An input-output module in a control cabinet needs a cover that a fitter can take off with the wiring plugs pulled; 150 a year. It closes a sheet tray 55 mm wide outside and 443 mm long, whose sides stand 47 mm high and have M3 threads at y -205, 0 and 205, z 40 (x and y from the module's middle, z from the mounting plate). The tray's back, 1.5 mm thick, runs on as a tab 49 mm wide to y ±251 at both ends.

Through the front come eight 18-way connectors, 9 × 93.4 mm, at x -10 and 7.5 and y 160, 63, -34 and -131, and a network socket, 16 wide and 14 high, at x 9, y -187. All of them end at z 80.3. The cover needs an M4 earth point near its upper end. Screws at y ±242.5 hold the tray to the plate and must stay free for a screwdriver. Next to it is another module, from x 41 on.

The connectors fix the front of this cover, and the tray fixes its sides. It is a five-sided lid of 1.5 mm DC01, laser cut, folded and powder coated, 58.5 mm wide and 55.5 mm inside. A 58 mm cover leaves no room for the powder, about 0.1 mm a side, and binds on the 55 mm tray. This one keeps 0.15 mm a side after coating, and the side screws draw the skirts in.

The front lies at z 80, level with the connectors' ends, so the plugs seat fully. Each window has 0.5 mm of play all round. That leaves webs of 2.6 mm between the 18-way connectors in a column, 7.5 mm between the columns, and only 1.3 mm above the network socket.

The side skirts are 47 mm deep and end at z 33, so they overlap the tray by 14 mm, and three 3.4 mm holes on each side meet its threads. The end walls go down to z 2, since the tray has none. At 455 mm long the cover ends 15 mm short of the fixing screws' centres. A 5.4 mm hole at y 216 takes a self-clinching M4 nut for the earth lead; the thread is kept free of powder.

The cover can't be taken off with the module in place: on one side its screws face the next module across only 12 mm, and on the other a wire duct across 34 mm, both too little for a straight screwdriver. Open slots in one skirt wouldn't free it, so the module is opened on the bench. With the plugs and the earth lead off, the fitter undoes the two screws at y ±242.5, which are reached from the front, lifts the module out, undoes the six side screws and pulls the cover off.

The model, in FreeCAD:

```python
"""IO cover."""

import math
import FreeCAD as App
import Part
from FreeCAD import Vector

CASE_SHEET = 1.5
HEADER_PITCH = 5.08
HEADER_W = 9
IO_SIZE = (58.5, 455, 80)  # 55.5 wide inside: room for the powder over the 55 mm tray
IO_SKIRT = 47
IO_SIDE_SCREWS = [(y, 40) for y in (-205, 0, 205)]
IO_HEADERS = [(18, x, 160 - 97 * k) for x in (-10, 7.5) for k in range(4)]
IO_NETWORK, IO_EARTH = (9, -187), (0, 216)
CLEAR = {3: 3.4, 4: 4.5, 5: 5.5, 6: 6.6, 8: 9, 10: 11}  # ISO 273
CLINCH = {3: (4.2, 6.3, 1.5), 4: (5.4, 7.9, 2), 5: (6.4, 8.7, 2), 6: (8.7, 11, 4)}  # self-clinching nuts: hole, body, height


def about(size, middle=0):
    return middle - size / 2, middle + size / 2


def pocket(w, h, span, at):
    x, y = at
    return Part.makeBox(w, h, span[1] - span[0], Vector(x - w / 2, y - h / 2, span[0]))


def channel(w, back, tips, t, span, along):
    """A U of sheet, w wide outside, with the outside of its back and its tips at the given heights."""
    def point(u, z):
        return Vector(span[0], u, z) if along == "x" else Vector(u, span[0], z)

    def line(a, b):
        return Part.LineSegment(point(*a), point(*b)).toShape()

    def bend(side, r):
        u, z, k = w / 2 - 2 * t, back - 2 * t, r * math.sqrt(0.5)
        return Part.Arc(point(side * (u + r), z), point(side * (u + k), z + k), point(side * u, z + r)).toShape()

    outer, inner = w / 2, w / 2 - t
    u, z = w / 2 - 2 * t, back - 2 * t  # centres of the bends
    edges = [
        line((-outer, tips), (-outer, z)),
        bend(-1, 2 * t),
        line((-u, back), (u, back)),
        bend(1, 2 * t),
        line((outer, z), (outer, tips)),
        line((outer, tips), (inner, tips)),
        line((inner, tips), (inner, z)),
        bend(1, t),
        line((u, back - t), (-u, back - t)),
        bend(-1, t),
        line((-inner, z), (-inner, tips)),
        line((-inner, tips), (-outer, tips)),
    ]
    length = span[1] - span[0]
    profile = Part.Face(Part.Wire(edges))
    return profile.extrude(Vector(length, 0, 0) if along == "x" else Vector(0, length, 0))


w, h, d = IO_SIZE
face = (d - CASE_SHEET, d)

cover = channel(w, d, d - IO_SKIRT, CASE_SHEET, about(h - 4 * CASE_SHEET), "y")
cover = cover.fuse(channel(h, d, 2, CASE_SHEET, about(w - 4 * CASE_SHEET), "x")).removeSplitter()

cuts = [Part.makeCylinder(CLEAR[3] / 2, w, Vector(-w / 2, y, z), Vector(1, 0, 0)) for y, z in IO_SIDE_SCREWS]
cuts += [pocket(HEADER_W + 1, ways * HEADER_PITCH + 3, face, (x, y)) for ways, x, y in IO_HEADERS]
cuts.append(pocket(17, 15, face, IO_NETWORK))
cuts.append(Part.makeCylinder(CLINCH[4][0] / 2, CASE_SHEET, Vector(*IO_EARTH, face[0])))

result = cover.cut(cuts).removeSplitter()
Part.show(result)
```
